Please design the upright that carries the front hitch link of a small tracked carrier. It hangs from one M12 bolt and holds the link on another, 400 mm straight below.

At the lower bolt it stands between two link plates, 25.4 mm apart, which reach 32 mm above and below the bolt. At the upper bolt it sits between spacers, 19.05 mm outside, that also leave 25.4 mm. Round each bolt there is a steel sleeve, 19.05 mm outside and 25.4 mm long, which passes through the upright and takes the bolt's clamping force. A small mild-steel brace will later be welded to its side, just below the upper bolt.

If the machine's nose comes down on one hitch point, the upright is pushed with 2.5 kN. It can also be pulled, by much less. Mud, stones and rain. Two per machine, 40 a year.

Both gaps are 25.4 mm, so I take a 25.4 mm square tube, and the brace calls for weldable steel: S235. Round tube would touch the link plates only along a line. The upper spacers would pass through the tube's holes, so they don't hold it sideways; the link plates do, over 52 mm of its height. With 0.2 mm of play there, its top can shift by about 1.5 mm, and still bears on steel of the same diameter.

Each bolt position has 19.5 mm holes in both side walls, through which the sleeve passes. The sleeve is as long as the tube is wide, so the bolt clamps the sleeve and can't crush the tube.

Those holes take much of the side walls, so I check there. With a 2.5 mm wall and round corners about 120 mm² remain, and 2.5 kN gives 21 MPa. The sleeve bears on the walls with 2,500 / (2 x 19.05 x 2.5) = 26 MPa. Buckling over 400 mm is far off.

The tube runs 20 mm past the lower bolt and 17 mm past the upper, which leaves 10 and 7 mm of wall beyond the holes. That makes 437 mm, sawn square and drilled in a jig that keeps the 400 mm.

Rain enters at the tube's open top, and the lower sleeve leaves only 0.7 mm to the front and rear walls, which mud will close; the water would then rust the tube from inside and could split it in frost. So the rear wall has an 8 mm drain hole, 14 mm above the centre of the lower bolt and just clear of the sleeve. About 200 mm² remains there, more than at the bolts. About 1 ml of water can stay beside the sleeve, below the hole: it has room to rise when it freezes, but keeps the walls damp there.

CAD program (CadQuery, mm):

```python
"""The upright, drawn at its height on the machine but with its middle at x = 0 and y = 0: z runs up from the ground, the lower bolt is at z = 172 and the upper at z = 572. Both bolts lie along x, and the rear is toward +y."""

import cadquery as cq

beam_wall = 2.5
link_z = 172
strut_w = 25.4
strut_pin_z = 572
strut_ends = (17, 20)
spacer_hole = 19.5
strut_drain = (8, 14)  # diameter, and height above the lower bolt


def box_tube(w, h, wall, start, end):
    outer = cq.Workplane("XY", origin=(0, 0, start)).rect(w, h).extrude(end - start).edges("|Z").fillet(wall + 1)
    inner = (
        cq.Workplane("XY", origin=(0, 0, start))
        .rect(w - 2 * wall, h - 2 * wall)
        .extrude(end - start)
        .edges("|Z")
        .fillet(1)
    )
    return outer.cut(inner)


def make_strut():
    tube = box_tube(strut_w, strut_w, beam_wall, link_z - strut_ends[1], strut_pin_z + strut_ends[0])
    # each bolt clamps a sleeve that lies in these
    pin_holes = (
        cq.Workplane("YZ")
        .pushPoints([(0, link_z), (0, strut_pin_z)])
        .circle(spacer_hole / 2)
        .extrude(strut_w, both=True)
    )
    # lets out the rain that the lower sleeve holds up
    drain = (
        cq.Workplane("XZ", origin=(0, strut_w / 2 + 1, link_z + strut_drain[1]))
        .circle(strut_drain[0] / 2)
        .extrude(beam_wall + 2)
    )
    return tube.cut(pin_holes).cut(drain)


result = make_strut()
```
